- Keeps a ball bearing in its housing when a bed actuator is pulled, and stops a rotary damper from turning.
- Datum: the screw's axis, looking along it; y across, z up.
- Behind: bearing 6203, outer ring Ø40 mm, and a rear mount.
- In front: a plastic gear case with a Ø54.2 mm open mouth and Ø58 mm rim, on which this part rests.
- Turning parts up to Ø24.4 mm must pass through or stay clear.
- Four 4.2 mm screws clamp the stack, at (±21, 23) and (±24.5, −19).
- Two Ø3 mm dowels run from the rear mount into the gear case, at (±19.5, −24); this part must stay clear of them.
- Damper pegs: two, Ø3 mm, 1.8 mm long, at (0, ±21.5), with 87 N on each.
- Pull: 2,500 N through the bearing's outer ring.
- Every millimetre of thickness lengthens an actuator that has none to spare.
- 20,000 a year.

Thickness is the scarce thing, so I start from the stress in a 2 mm plate.

The bearing presses at about 19 mm radius and the case supports the plate at 27.1 mm. The ring therefore carries 2,500 × 8.1 / 2π = 3,220 N·mm. Its weakest section runs through a peg hole, where 7.9 mm of width remains: 3,220 / (7.9 × 2² / 6) = about 610 MPa. A structural steel of 355 MPa would yield. C45, hardened and tempered to 38 HRC, has about 1,050 MPa.

The plate is stamped soft, then hardened and zinc-plated. It is flat, with a Ø35 mm hole that leaves 2.5 mm under the bearing's outer ring and clears everything that turns. The screw holes are 4.4 mm, in lugs of 4.6 mm radius. The peg holes are 3.3 mm, so the damper's pegs drop in without force.

The model, in CadQuery:

```python
"""Bearing plate, drawn lying flat: x is across, y is up, and z runs back along the screw's axis from the face on the gear case."""

from math import hypot
import cadquery as cq

DAMPER_PEG_D = 3
DAMPER_PEGS = [(0, -21.5), (0, 21.5)]
RETAINER_T = 2
RETAINER_HOLE = 35
RETAINER_LUG_R = 4.6
CASE_R = 29.2
LUGS = [(way * y, z) for y, z in ((21, 23), (24.5, -19)) for way in (-1, 1)]


def mount_outline(lug_r, thickness):
    """The plate before its holes: a disc with four lugs, cut flat at top and bottom."""
    r = CASE_R - 0.2
    return (
        cq.Workplane("XY")
        .circle(r)
        .extrude(thickness)
        .pushPoints(LUGS)
        .circle(lug_r)
        .extrude(thickness)
        .edges("|Z")
        .filter(lambda e: abs(hypot(e.Center().x, e.Center().y) - r) < 0.01 and abs(e.Center().y) > 1)
        .fillet(2)
        .intersect(cq.Workplane("XY").box(3 * r, 2 * r - 0.6, thickness, centered=(True, True, False)))
    )


PLATE_HOLES = ((RETAINER_HOLE, [(0, 0)]), (4.4, LUGS), (DAMPER_PEG_D + 0.3, DAMPER_PEGS))

plate = mount_outline(RETAINER_LUG_R, RETAINER_T)
for d, places in PLATE_HOLES:
    plate = plate.cut(cq.Workplane("XY").pushPoints(places).circle(d / 2).extrude(RETAINER_T))

result = plate
```
